A folded sheet apron covers the front of a router's bed, and this part closes each of its two ends and holds the apron to the frame. Taking distances back from the bed's front and up from the floor, the apron's inner face runs through (42, 180), (-45, 250), (-45, 580), (-34, 681) and (-2, 681) mm, in 1.52 mm sheet. M5 threads wait at (68, 205) and (68, 520) in a post and at (14, 665) in the bed's side tube, all in one upright plane. A guide rail, its seat and an end stop stick out of that plane from the bed's front backward, between heights 590 and 633 mm. The part carries only the apron's weight and knocks, in wood dust. Eighty are needed a year.

Everything the part touches lies in one plane, so it can be a flat plate with no folds. I cut it by laser from the apron's own 1.52 mm DC01, which welds to the apron without burning through one side, and powder coat the whole apron afterwards.

The front edge follows the apron's outer face, so the weld runs along a flush corner. The rear edge stops 9 mm behind the post's screws.

The rail and its seat would run into a full plate. A notch from height 575 to 650 mm, open to the rear, clears them by at least 15 mm above and below and by 8 mm in front. The strip left in front of the notch is still about 31 mm wide at its narrowest, enough to tie the upper screw to the lower two. The holes are 5.5 mm.

The part in FreeCAD (millimetres):

```python
"""Apron end, lying flat: x runs back from the bed's front, y up from the floor. Notched round the rail seat."""

import FreeCAD as App
import Part
from FreeCAD import Vector

SHEET = 1.52
CLEAR = {3: 3.4, 4: 4.5, 5: 5.5, 6: 6.6, 8: 9, 10: 11}
BED_TOP = 683
APRON = [(-2, BED_TOP - 2), (-34, BED_TOP - 2), (-45, 580), (-45, 250), (42, 180)]  # inner face: distance back, height
APRON_SCREWS = [(68, 205), (68, 520), (14, 665)]


def holes(points, d, depth):
    return [Part.makeCylinder(d / 2, depth, Vector(x, y, 0)) for x, y in points]


def outline(points):
    corners = [Vector(x, y, 0) for x, y in points]
    return Part.Face(Part.makePolygon(corners + corners[:1]))


def beside(points, distance):
    """The line that runs that far to the left of another."""
    points = [Vector(x, y, 0) for x, y in points]
    normals = [Vector(a.y - b.y, b.x - a.x, 0).normalize() for a, b in zip(points, points[1:])]
    moved = [p + (m + n) * (distance / (1 + m.dot(n))) for p, m, n in zip(points, normals[:1] + normals, normals + normals[-1:])]
    return [(p.x, p.y) for p in moved]


skin, rear = beside(APRON[::-1], SHEET), APRON_SCREWS[0][0] + 9
edge = [(rear, 195), *skin[:-1], (24, skin[-1][1]), (24, 650), (-8, 650), (-8, 575), (rear, 575)]

part = outline(edge).extrude(Vector(0, 0, SHEET))
corners = [e for e in part.Edges if abs(e.CenterOfMass.z - SHEET / 2) < 1e-4]
part = part.makeFillet(2 * SHEET, corners)
part = part.cut(holes(APRON_SCREWS, CLEAR[5], SHEET))

result = part
Part.show(result)
```
